The rod carries a pneumatic cylinder's force from piston to load. Datum: the shoulder against which the piston stack is clamped.

- Behind it: a stack 68.3 mm long, with 14 mm bores for 62.3 mm, then a 12.4 mm bore. An M12 nut, 10.8 mm high, follows. An O-ring, 14 x 2, seals on the rod 22.4 mm back.
- The cylinder's closed end comes within 81.8 mm.
- Ahead: a sleeve, a bush and a polyurethane seal, all for a 20 f8 rod.
- The customer's shoulder is 275.2 mm ahead, followed by M16 x 1.5, 32 mm long. A 17 mm spanner must hold the rod near it.
- Load: 3,741 N push, with 269 mm standing free, 3,364 N pull, and 40 N sideways at the free end. Nut preload may reach 24.7 kN when hot.
- Damp air, -20 to +80 °C.
- 20,000 a year.

A sealing surface in damp air and a highly loaded small thread both point to stainless 420, bought tempered to a yield of 600 MPa. The ends are turned and the running length is ground centreless to 19.96 mm.

Behind the shoulder, a 13.97 mm stub centres the stack and gives way to the M12 thread. The rod ends 80.8 mm back, 1 mm clear of the cylinder's end. The neck behind the thread is 9.4 mm, the weakest section: 24,700 / 69.4 = 356 MPa.

In compression, taken as fixed at one end and free over 269 mm, the rod buckles at about 53 kN, fourteen times the push. Some give at the guides lowers this, but leaves a wide margin. The side load adds 40 × 269 / 781 = 14 MPa.

At the customer's shoulder the diameter falls by a 30° taper, 1 mm long, so the seal can slide over it during assembly. Two flats, 17 mm apart, are milled just behind.

The model, in build123d:

```python
"""Piston rod, along z, with the customer's end up. z = 0 is the cylinder's rear mounting face, with the rod retracted; the datum shoulder is ROD_SEAT, at z = 82.8."""

import math
from build123d import *

STROKE = 100
TRAVEL = STROKE + 0.2  # from buffer to buffer, which give 0.6 each at 6 bar: ISO 15552 allows 0 to 2 over the stroke, and nothing under it
EXTENSION = 100
LENGTH = 121 + STROKE  # between the mounting faces
SHOULDER_OUT = 37 + EXTENSION  # front face to the rod's shoulder, retracted
EDGE = 0.3  # broken edges
SEAL_LEAD = (1, math.tan(math.radians(30)))  # along and across: lead-in that a seal passes
THREAD_LEAD = 1.2  # chamfer at the rod's two ends
CAP_L = 34.5
SPIGOT_L = 8
INNER_FACE = CAP_L + SPIGOT_L
BUFFER_PROUD = 1.5
LANDING = INNER_FACE + BUFFER_PROUD
PISTON_L = LENGTH - 2 * LANDING - TRAVEL
PISTON_BORE = 14
BOSS_FLANGE = 6
ROD_D, ROD_FIT = 20, 0.04  # f8
ROD_THREAD = 16
ROD_THREAD_L = 32
ROD_NECK_D, ROD_NECK_L = 13.7, 3
FLATS, FLATS_L, FLATS_RUNOUT = 17, 12, 4
CENTRE_D, CENTRE_L = 3, 2.6  # 60 degree centre hole in the stub
STUB_D = PISTON_BORE - 0.03
STUB_THREAD = 12
STUB_END, STUB_THREAD_L, STUB_NECK_D, STUB_NECK_L = 2, 20.5, 9.4, 4.15
ROD_SEAT = LANDING + PISTON_L + BOSS_FLANGE
ROD_SHOULDER = LENGTH + SHOULDER_OUT
ROD_TIP = ROD_SHOULDER + ROD_THREAD_L


def half_section(points):
    """The outline (radius, z) of a round piece, to be revolved about Z; a third number rounds that corner."""
    with BuildSketch(Plane.XZ, mode=Mode.PRIVATE) as outline:
        Polygon(*[point[:2] for point in points], align=None)
        for r, z, blend in [point for point in points if len(point) > 2]:
            fillet(outline.vertices().sort_by_distance((r, z))[0], blend)
    return Plane.XZ * outline.sketch_local


def ring_section(inner_d, outer_d, z, length):
    return half_section([(inner_d / 2, z), (outer_d / 2, z), (outer_d / 2, z + length), (inner_d / 2, z + length)])


r, stub, inner, outer = (ROD_D - ROD_FIT) / 2, STUB_D / 2, STUB_THREAD / 2, ROD_THREAD / 2
along, across = SEAL_LEAD
step = STUB_END + STUB_THREAD_L
with BuildPart() as rod:
    revolve(half_section([
        (0, STUB_END), (inner - THREAD_LEAD, STUB_END), (inner, STUB_END + THREAD_LEAD), (inner, step), (stub - across, step), (stub, step + along),
        (stub, ROD_SEAT), (r - EDGE, ROD_SEAT), (r, ROD_SEAT + EDGE), (r, ROD_SHOULDER - along), (r - across, ROD_SHOULDER),
        (outer, ROD_SHOULDER), (outer, ROD_TIP - THREAD_LEAD), (outer - THREAD_LEAD, ROD_TIP), (0, ROD_TIP)]), Axis.Z)
    revolve(ring_section(STUB_NECK_D, STUB_THREAD + 1, step - STUB_NECK_L, STUB_NECK_L), Axis.Z, mode=Mode.SUBTRACT)
    revolve(ring_section(ROD_NECK_D, ROD_THREAD + 1, ROD_SHOULDER, ROD_NECK_L), Axis.Z, mode=Mode.SUBTRACT)
    revolve(half_section([(0, STUB_END), (CENTRE_D / 2, STUB_END), (0, STUB_END + CENTRE_L)]), Axis.Z, mode=Mode.SUBTRACT)
    with BuildSketch(Plane.XZ):
        with Locations((FLATS / 2, ROD_SHOULDER - FLATS_L)):
            RectangleRounded(ROD_D, 2 * FLATS_L, FLATS_RUNOUT, align=(Align.MIN, Align.MIN))
        mirror(about=Plane.YZ)
    extrude(amount=ROD_D, both=True, mode=Mode.SUBTRACT)

result = rod.part
```
